A toy controller needs a cover for its top face that frames the screen and hides screw pilots and slots in the deck beneath. It lies in a recess 54.2 mm square and 1 mm deep with 2.2 mm corner radii; from the recess's centre, front at -y, the 35 x 28 mm picture is centred at y -1, four keys of 7.5 x 5.6 mm come through at x ±7.1 and ±17.5, y 22.3, in deck holes that leave them 0.2 mm of play a side, and two light bars of 13.4 x 1.7 mm at x ±15.3, y -22.9, with 0.1 mm of play. Children's fingers rub it daily, indoors, and 20,000 are needed a year.

This is a flat piece with seven openings, so it is laser-cut from 1 mm gloss black acrylic and needs no mould. The black hides the deck and sets off the picture. At 1 mm it fills the recess and ends level with the rim.

The outline is 53.9 mm square, which leaves 0.15 mm all round. The window is 36 x 29.5 mm, about 0.5 mm or more outside the picture on each side.

The deck guides the keys and light bars, so the panel must not touch them. Its openings are 0.25 mm wider all round than the deck's: 8.4 x 6.5 mm for the keys and 14.1 x 2.4 mm for the bars. The panel can lie 0.15 mm off centre in its recess, and even then the edges of its openings stay 0.1 mm behind the deck's. With only 0.1 mm all round, they could stand up to 0.05 mm inside the deck's, where keys and bars would rub on them. The narrowest strip left is 1.4 mm, between the keys and the rear edge. Acrylic is brittle, so that strip is the place to handle with care until the panel is bonded down.

The model, in CadQuery:

```python
"""Panel."""

import cadquery as cq

PANEL_W = 53.9
PANEL_T = 1
PANEL_R = 2.05
PANEL_EASE = 0.25  # its openings are this much wider all round than the deck's, which guide keys and light bars; more than the panel's play of 0.15 in its recess
WINDOW_W, WINDOW_L, WINDOW_R, WINDOW_Y = 36, 29.5, 0.3, -1
KEYS_X, KEY_Y = (-17.5, -7.1, 7.1, 17.5), 22.3
KEY_W = 7.5
KEY_L = 5.6
KEY_R = 0.6
KEY_PLAY = 0.2
BAR_X, BAR_Y, BAR_L, BAR_W, BAR_PLAY = 15.3, -22.9, 13.4, 1.7, 0.1


def key_holes(play=KEY_PLAY):
    return (
        cq.Workplane("XY")
        .pushPoints([(x, KEY_Y) for x in KEYS_X])
        .rect(KEY_W + 2 * play, KEY_L + 2 * play)
        .extrude(PANEL_T)
        .edges("|Z")
        .fillet(KEY_R + play)
    )


def bar_slots(play=BAR_PLAY):
    return (
        cq.Workplane("XY")
        .pushPoints([(-BAR_X, BAR_Y), (BAR_X, BAR_Y)])
        .slot2D(BAR_L + 2 * play, BAR_W + 2 * play)
        .extrude(PANEL_T)
    )


window = (
    cq.Workplane("XY")
    .center(0, WINDOW_Y)
    .rect(WINDOW_W, WINDOW_L)
    .extrude(PANEL_T)
    .edges("|Z")
    .fillet(WINDOW_R)
)

panel = (
    cq.Workplane("XY")
    .rect(PANEL_W, PANEL_W)
    .extrude(PANEL_T)
    .edges("|Z")
    .fillet(PANEL_R)
    .cut(window)
    .cut(key_holes(KEY_PLAY + PANEL_EASE))
    .cut(bar_slots(BAR_PLAY + PANEL_EASE))
)

result = panel
```
